Inside a greased planetary hub, a steel sun gear and the carrier pressed onto it turn together at 600 rpm and need something fixed to keep them in place along their axis. The guide sits in a 26 mm bore, 5 mm deep, against a shoulder that is open to 23.5 mm; measured from that shoulder, the carrier's 21 mm end face turns at -0.1 mm and the sun's 21 mm shoulder at 5.1 mm, joined by an 18 mm neck. The sun must stay free to shift at least 0.1 mm sideways in any direction, so that its three planets share the load, and its straight teeth give no steady thrust. 800 a year.

The guide should stop endwise drift and otherwise stay out of the way. Its bore is therefore turned to 18.3 mm, 0.15 mm clear of the neck all round. Pressing the ring in closes the bore by about 0.04 mm, to 18.26 mm, and leaves (18.26 - 18) / 2 = 0.13 mm, still more than the 0.1 mm needed: the planets centre the sun and the guide does not.

Both end faces act as thrust faces. At 5 mm wide, the ring leaves 0.1 mm to the steel on each side. The rubbing speed at 21 mm is π x 0.021 x 10 = 0.66 m/s, light duty for phosphor bronze in grease against steel.

The outside is 26.05 mm, a press fit in the 26 mm bore, so the ring needs no other fixing. The wall is 3.9 mm. Bore and outside are turned in one chucking, which keeps the clearance even, and 0.3 mm chamfers lead the ring into its seat.

The model, in build123d:

```python
"""Sun guide."""

from build123d import *

PRESS = 0.025
SUN_NECK_D, SUN_FLOAT, GUIDE_D, GUIDE_W = 18, 0.15, 26, 5  # a bronze guide holds the floating sun endwise, and leaves it this much room all round before the press fit closes the bore a little


def section(corners, datum=0):
    """The (radius, z) outline of a turned piece from its corners: (diameter, station) or (diameter, station, chamfer)."""
    points = [Vector(c[0] / 2, c[1] - datum) for c in corners]
    outline = []
    for k, (corner, here) in enumerate(zip(corners, points)):
        near = (points[k - 1], points[(k + 1) % len(points)])
        outline += [here + (p - here).normalized() * corner[2] for p in near] if len(corner) > 2 else [here]
    return [(round(p.X, 4), round(p.Y, 4)) for p in outline]


def upright(outline):
    with BuildSketch(Plane.XZ) as sketch:
        Polygon(*outline, align=None)
    return sketch.sketch


def ring_section(bore, outside, width, edge=0.3):
    return section([(bore, 0, edge), (outside, 0, edge), (outside, width, edge), (bore, width, edge)])


GUIDE_SECTION = ring_section(SUN_NECK_D + 2 * SUN_FLOAT, GUIDE_D + 2 * PRESS, GUIDE_W)

with BuildPart() as guide:
    revolve(upright(GUIDE_SECTION), Axis.Z)

result = guide.part
```
